A driverless pallet truck needs a cover over its frame's top plate, to carry the operator's controls. Datum: the tiller's vertical axis at the plate's top face; x across, y rearward, in mm.

- Lie on the plate, and lap the side walls: outer faces x = ±340, top edges 41 down. The back wall is as low beyond x = ±312.
- Stay behind the hood, whose edge is at y = 99 on top, with a notch of 57 radius round the axis, and leans forward to y = 92 at 54 down; and ahead of a guard at y = 236.
- Pass a 62 mm bearing housing at (0, 0), its M6 screws at (±29.7, 29.7) and M8 screws at (±29.7, −29.7).
- Leave a 36 mm way for the mast's cables at (0, 173), and pass M8 mast screws at (±45, 128) and (±45, 218).
- Hold 22 mm panel controls at (±285, 145) and (±222, 140), with nuts 31 across corners, and an M12 aerial at (−120, 205).
- M6 threads wait in the plate at (±180, 125) and (±205, 215).
- Indoor use; 200 a year.

The frame's plate carries the mast and tiller, so this cover only has to stay flat under a hand on the stop buttons. Mild steel sheet of 2.28 mm does that, laser-cut with all its holes in one pass, then powder-coated.

Both sides are rolled down to an outside radius of 36 mm. The flat top then ends at x = 308, nearly 8 mm beyond the outer buttons' nuts, so these sit square. The turned-down sides stiffen the overhang past the plate. They drop 56 mm in all and lap the side walls by 13 mm, so no gap shows over the walls' edges. From behind, though, each rolled side leaves a hole some 37 mm wide and 40 mm high, above the low end of the back wall. So a block of closed-cell foam, 20 mm thick and cut to fill the hole, is glued into each end before the cover is fitted.

Inner faces at x = ±340 leave no room for the walls. Cover and frame may each be 0.8 mm out in width, and the paint takes some 0.3 mm, which is nearly 1 mm a side. The plate that the cover is screwed to is welded in, and may sit another 1 mm off the middle between the walls. So each side stands 2 mm out from its wall, with 684 mm between them.

The main part starts at y = 101, 2 mm behind the hood on top. The hood's edge leans away below, so with upright front edges the gap grows to 9 mm at the sides' lower edges. Their front edges are therefore cut to the same slope, from y = 101 on top to y = 94.5 at the bottom, which keeps the gap under 2.5 mm. The cover then has to go on before the hood, and comes off after it. A tongue 108 mm wide runs forward round the tiller, 3 mm inside the hood's notch. Housing and mast foot clamp the sheet through clearance holes, and four M6 screws hold the rest.

The part in FreeCAD (millimetres):

```python
"""Deck. Here z counts from the floor, and the plate's top face is at z = 796; x and y are the brief's."""

import math
import FreeCAD as App
import Part
from FreeCAD import Vector


def polar(r, angle, centre=(0, 0)):
    return (centre[0] + r * math.cos(math.radians(angle)), centre[1] + r * math.sin(math.radians(angle)))


def four(a, b, centre=(0, 0)):
    return [(centre[0] + i * a, centre[1] + j * b) for j in (-1, 1) for i in (-1, 1)]


def shifted(points, by):
    return [(x + by[0], y + by[1]) for x, y in points]


def pair(a, b):
    return [(-a, b), (a, b)]


def mirrored(half):
    """A whole outline from its right half."""
    return [*half, *((-c[0], *c[1:]) for c in reversed(half))]


SIDES = (-1, 1)
T2 = 2.28
CLEAR = {3: 3.4, 4: 4.5, 5: 5.5, 6: 6.6, 8: 9, 10: 11, 12: 13.5}  # ISO 273 clearance holes
HALF = 340
BACK = 235
FRAME_TOP = 796
DECK_TOP = FRAME_TOP + T2
TOP_Y = 104
TONGUE_R = 54
DECK_R = 36
DECK_HEM = 742
DECK_GAP = 2  # room beside each side wall, for tolerances and paint
HOOD_LEAN = 7  # degrees, of the hood's rear edge
DECK_SCREWS = [*pair(180, 125), *pair(205, 215)]
STOP_BUTTONS, KEY_SWITCH, ANTENNA = pair(285, 145), (222, 140), (-120, 205)
RESET_BUTTON = (-KEY_SWITCH[0], KEY_SWITCH[1])
MAST_Y = 173
FOOT_HOLES = four(45, 45)
MAST_WAY = 36
TILLER_TURN = 90
HOUSING_D = 62
HOUSING_CIRCLE = 42
HOUSING_HOLES, STOP_SCREWS = ([polar(HOUSING_CIRCLE, 90 + way * (45 + more)) for way in SIDES] for more in (0, TILLER_TURN))


def top(z):
    return App.Placement(Vector(0, 0, z), App.Rotation())


def front(y):
    return App.Placement(Vector(0, y, 0), App.Rotation(Vector(1, 0, 0), 90))


def side(x):
    return App.Placement(Vector(x, 0, 0), App.Rotation(Vector(1, 1, 1), 120))


def outline(plane, corners):
    """A face from a polygon; a corner's third number is its radius."""
    points = [Vector(c[0], c[1], 0) for c in corners]
    ends, arcs = [], []
    for i, corner in enumerate(corners):
        point = points[i]
        start = end = point
        if len(corner) == 3:
            r = corner[2]
            a = (points[i - 1] - point).normalize()
            b = (points[(i + 1) % len(points)] - point).normalize()
            half = a.getAngle(b) / 2
            start = point + a * (r / math.tan(half))
            end = point + b * (r / math.tan(half))
            middle = point + (a + b).normalize() * (r / math.sin(half) - r)
            arcs.append(Part.Arc(start, middle, end).toShape())
        else:
            arcs.append(None)
        ends.append((start, end))
    edges = []
    for i, arc in enumerate(arcs):
        if arc:
            edges.append(arc)
        edges.append(Part.LineSegment(ends[i][1], ends[(i + 1) % len(ends)][0]).toShape())
    face = Part.Face(Part.Wire(edges))
    return face.transformed(plane.toMatrix())


def holes(places, d):
    return [Part.makeCylinder(d / 2, T2 + 2, Vector(x, y, FRAME_TOP - 1)) for x, y in places]


inner = HALF + DECK_GAP
edge = inner + T2
section = [(inner, FRAME_TOP, DECK_R - T2), (inner, DECK_HEM), (edge, DECK_HEM), (edge, DECK_TOP, DECK_R)]
part = outline(front(400), mirrored(section)).extrude(Vector(0, -800, 0))

y, z, drop = TOP_Y - 3, FRAME_TOP - 1, 60  # the slope starts just under the flat top, and runs out below the sides
low = y - drop * math.tan(math.radians(HOOD_LEAN))
rim = [(TONGUE_R, -TONGUE_R, TONGUE_R - 1), (TONGUE_R, low), (edge + 1, low), (edge + 1, BACK)]
part = part.common(outline(top(DECK_HEM - 10), mirrored(rim)).extrude(Vector(0, 0, 100)))  # foam blocks fill the sides' rear ends

for way in SIDES:  # the sides' front edges lean with the hood's
    slope = outline(side(way * TONGUE_R), [(low - 1, z - drop), (low, z - drop), (y, z), (y, DECK_TOP + 1), (low - 1, DECK_TOP + 1)])
    part = part.cut(slope.extrude(Vector(way * HALF, 0, 0)))

part = part.cut([
    *holes([*STOP_BUTTONS, KEY_SWITCH, RESET_BUTTON], 22.3),  # IEC 60947 panel holes
    *holes([(0, 0)], HOUSING_D + 1),
    *holes([(0, MAST_Y)], MAST_WAY),
    *holes([ANTENNA], 12.5),
    *holes([*DECK_SCREWS, *HOUSING_HOLES], CLEAR[6]),
    *holes([*shifted(FOOT_HOLES, (0, MAST_Y)), *STOP_SCREWS], CLEAR[8]),
])

result = part.removeSplitter()
Part.show(result)
```
